- Carries and insulates the still field coil of an alternator.
- Datum: coil axis and mid-length, in mm.
- Sits on a steel sleeve, 60 outside, between steel faces at −22 and +22.
- Class H epoxy fills the gap to the sleeve, holds the bobbin there and leads the coil's heat into the steel.
- The face at +22 has a 7 mm hole, 39 from the axis. Both coil ends leave through it, in covers 1.6 mm across.
- The rotor spins around it, with a bore of 92.
- Coil: 440 turns of 0.95 mm enamelled copper, 4.6 A cold at 12 V, or 55 W.
- Coil temperature about 120 °C, with engine vibration.
- 30,000 a year.

Room for copper sets the walls. With 1.8 mm cheeks and a drum of 64.6 mm, the winding space is 40.4 x 11.7 mm = 473 mm². The copper needs 440 × 0.95² = 397 mm² in square layers, but enamel brings the wire to as much as 1.04 mm, and square layers then hold only 38 × 11 = 418 turns. So the layers must nest: 12 layers of 38 hold 456 turns and stand 1.04 × (1 + 11 × 0.866) = 10.9 mm high. The 88 mm outside leaves 2 mm to the rotor.

PPS with 40% glass keeps its shape at the coil's heat and fills thin walls, so the part is injection moulded. Two slides form the winding space, and the cheeks thin to 1.3 mm at the rim to let them out. The bore widens from 60.5 to 61.4 mm so that the part comes off its core.

A spout 8 mm long, moulded on one cheek, enters the 7 mm hole. It keeps the leads off the steel edge and stops the bobbin from turning. Its 3.6 mm bore takes both leads side by side.

CAD program (CadQuery, mm):

```python
"""Bobbin. Its spout leads both ends of the coil into the core."""

from math import radians, tan
import cadquery as cq

SLEEVE_R = 30
BOBBIN_HALF = 22
BOBBIN_R = 44
BOBBIN_WALL = 1.8
LEAD_AT = 39
LEAD_HOLE = 7


def slope(degrees):
    return tan(radians(degrees))


DRUM_R = SLEEVE_R + 0.5 + BOBBIN_WALL

half, cheek = BOBBIN_HALF, BOBBIN_HALF - BOBBIN_WALL
bobbin = (
    cq.Workplane("XZ")
    .polyline([(SLEEVE_R + 0.25, -half), (BOBBIN_R, -half), (BOBBIN_R, -cheek - 0.5), (DRUM_R, -cheek), (DRUM_R, cheek),
               (BOBBIN_R, cheek + 0.5), (BOBBIN_R, half), (SLEEVE_R + 0.7, half)])
    .close()
    .revolve(360, (0, 0), (0, 1))
)

spout = (
    cq.Workplane("XY", origin=(0, LEAD_AT, half))
    .circle(LEAD_HOLE / 2 - 0.25 + 8 * slope(1))
    .extrude(8, taper=1)
)
# The bore widens upwards from the cheek to the mouth of the spout.
bore = (
    cq.Workplane("XY", origin=(0, LEAD_AT, cheek))
    .circle(1.8)
    .extrude(half + 8 - cheek, taper=-0.6)
)

result = bobbin.union(spout).cut(bore)
```
